Your part is the input gear of a planetary stage: 30 teeth, module 0.5, 20°, thinned by 0.02 mm. It drives three planets, 14.25 mm from the axis, with 2.7 N m at peak and at up to 6,560 rpm, in both directions and in grease.

Zero is the front face of the motor bearing's inner ring (10 x 12.9), which the gear stops against. The planets run from 2.55 to 5.55. A carrier turns from 5.9 on. The bearing's fixed plate surrounds the gear up to 1.2, with a 16.5 mm bore.

The aluminium shaft is 10.008 mm across up to 2.3. From 2.6 to 5.9 it is 9.6 mm, with two flats 8.2 apart. The gear goes on from the front and must never slip or work loose. The number is 5,000 a year.

Each mesh carries 2.7 / (3 x 0.0075) = 120 N at high speed, so the teeth need a hard skin: 16MnCr5, turned, broached for the flats, hobbed, case-hardened thinly so that small teeth keep a tough core, and ground on seat and faces.

The teeth are 3.4 mm wide, 0.25 beyond the planets at the rear and 0.15 in front. Behind them a 13.5 mm hub brings the gear back to the bearing and passes inside the plate with 1.5 mm to spare.

The rear 2.8 mm of the bore is 9.978 mm, a 0.03 mm press that centres the gear. The rest has flats 8.3 mm apart, which take the torque if the press should slip; retaining compound fills their 0.1 mm. They find the shaft's flats 0.8 mm before the press begins, so the gear can't be pressed on at a wrong angle. About 2 mm of steel remains under the tooth roots.

The part in FreeCAD (millimetres):

```python
"""First sun."""

import math
import FreeCAD as App
import Part
from FreeCAD import Vector

LENGTH = 60
PIN_OUT = 3
FACE_Z = LENGTH - PIN_OUT
EDGE = 0.3  # lead-in chamfer
SUN_PRESS = 0.03
BEARING_GRIP = 0.008  # a ball bearing's ring that turns against its load is this tight
AIR = 0.3  # between pieces that pass each other
ROTOR_BEARING = (10, 19, 5, 12.9, 13.3)  # 6800 with rubber seals, front and rear
JOURNAL_D = ROTOR_BEARING[0] + BEARING_GRIP
SUN1_BORE = JOURNAL_D - SUN_PRESS
NIP = 0.1  # at the unit's output: the flange's hub is this much shorter than the output bearing's inner ring, which is made up to 0.075 under its width
MODULE, PRESSURE_ANGLE, BACKLASH = 0.5, 20, 0.04
SUN1_TEETH = 30
PLANET1_W = 3
TOOTH_EDGE = 0.15
FLANGE_T = 8
HUB_Z = FACE_Z - FLANGE_T
BEARING_Z = HUB_Z - NIP
CARRIER2_H = 11
CARRIER2_Z = BEARING_Z - CARRIER2_H
CARRIER1_T = 3.5
CARRIER1_Z = CARRIER2_Z - AIR - CARRIER1_T
SUN1_W, SUN1_HUB_D, SUN1_SEAT = PLANET1_W + 0.4, 13.5, 2.8
DRIVE_FLATS = 8.2
DRIVE_HOLE = (9.7, 8.3)
PLATE_Z = 28.2
SUN1_L = CARRIER1_Z - 0.2 - PLATE_Z


def polar(r, angle):
    return Vector(r * math.cos(math.radians(angle)), r * math.sin(math.radians(angle)), 0)


def chamfered(profile):
    """The profile as points in the XZ plane, each chamfer as two."""
    corners, points = [Vector(c[0] / 2, 0, c[1]) for c in profile], []
    for k, here in enumerate(corners):
        if len(profile[k]) == 2:
            points.append(here)
            continue
        for other in (corners[k - 1], corners[(k + 1) % len(corners)]):
            share = profile[k][2] / here.distanceToPoint(other)
            points.append(here + (other - here) * share)
    return points


def section(profile):
    """Half section of a turned piece, ready to revolve about z."""
    points = chamfered(profile)
    return Part.Face(Part.makePolygon(points + points[:1]))


def double_d(d, across):
    y = across / 2
    x = math.sqrt((d / 2) ** 2 - y ** 2)
    return Part.Face(Part.Wire([
        Part.Arc(Vector(x, -y, 0), Vector(d / 2, 0, 0), Vector(x, y, 0)).toShape(),
        Part.LineSegment(Vector(x, y, 0), Vector(-x, y, 0)).toShape(),
        Part.Arc(Vector(-x, y, 0), Vector(-d / 2, 0, 0), Vector(-x, -y, 0)).toShape(),
        Part.LineSegment(Vector(-x, -y, 0), Vector(x, -y, 0)).toShape(),
    ]))


def tip_d(teeth):
    return MODULE * (teeth + 2)


def tooth_points(teeth, thicker, addendum, steps=2):
    """Each tooth's two flanks, counter-clockwise from foot to foot; the first tooth lies on +x."""
    pitch = MODULE * teeth / 2
    base, foot, tip = pitch * math.cos(math.radians(PRESSURE_ANGLE)), pitch - 1.05 * MODULE, pitch + addendum * MODULE

    def involute(r):
        roll = math.acos(min(base / r, 1))
        return math.tan(roll) - roll

    start = max(base, foot)
    radii = [foot] * (foot < base) + [start + (tip - start) * k / steps for k in range(steps + 1)]
    flank = [(r, math.degrees((math.pi * MODULE / 2 + thicker) / (2 * pitch) + involute(pitch) - involute(r))) for r in radii]
    return [([polar(r, k * 360 / teeth - a) for r, a in flank], [polar(r, k * 360 / teeth + a) for r, a in flank[::-1]]) for k in range(teeth)]


def gear(teeth, thicker=-BACKLASH / 2, addendum=1, dedendum=1.25):
    """Outline of an involute spur gear with round roots."""
    flanks = tooth_points(teeth, thicker, addendum)
    edges = []
    for k, (up, down) in enumerate(flanks):
        tip = polar(MODULE * (teeth / 2 + addendum), k * 360 / teeth)
        root = polar(MODULE * (teeth / 2 - dedendum), (k + 0.5) * 360 / teeth)
        if len(up) > 3:
            edges.append(Part.LineSegment(up[0], up[1]).toShape())
        edges.append(Part.Arc(*up[-3:]).toShape())
        edges.append(Part.Arc(up[-1], tip, down[0]).toShape())
        edges.append(Part.Arc(*down[:3]).toShape())
        if len(down) > 3:
            edges.append(Part.LineSegment(down[-2], down[-1]).toShape())
        edges.append(Part.Arc(down[-1], root, flanks[(k + 1) % teeth][0][0]).toShape())
    return Part.Face(Part.Wire(edges))


def cut_teeth(blank, teeth):
    """A turned blank with its teeth."""
    wheel = section(blank).revolve(Vector(0, 0, 0), Vector(0, 0, 1), 360)
    wheel.rotate(Vector(0, 0, 0), Vector(0, 0, 1), 180 / teeth)  # the seam falls in a gap, not on a tooth
    return wheel.common(gear(teeth, addendum=1.1).extrude(Vector(0, 0, max(c[1] for c in blank))))


SUN1 = [(SUN1_BORE, 0, EDGE), (SUN1_HUB_D, 0, EDGE), (SUN1_HUB_D, SUN1_L - SUN1_W), (tip_d(SUN1_TEETH), SUN1_L - SUN1_W, TOOTH_EDGE),
        (tip_d(SUN1_TEETH), SUN1_L, TOOTH_EDGE), (DRIVE_FLATS - 0.2, SUN1_L, EDGE), (DRIVE_FLATS - 0.2, SUN1_SEAT, 0.4), (SUN1_BORE, SUN1_SEAT)]

sun = cut_teeth(SUN1, SUN1_TEETH)
sun = sun.cut(double_d(*DRIVE_HOLE).extrude(Vector(0, 0, SUN1_L)))

result = sun
Part.show(result)
```
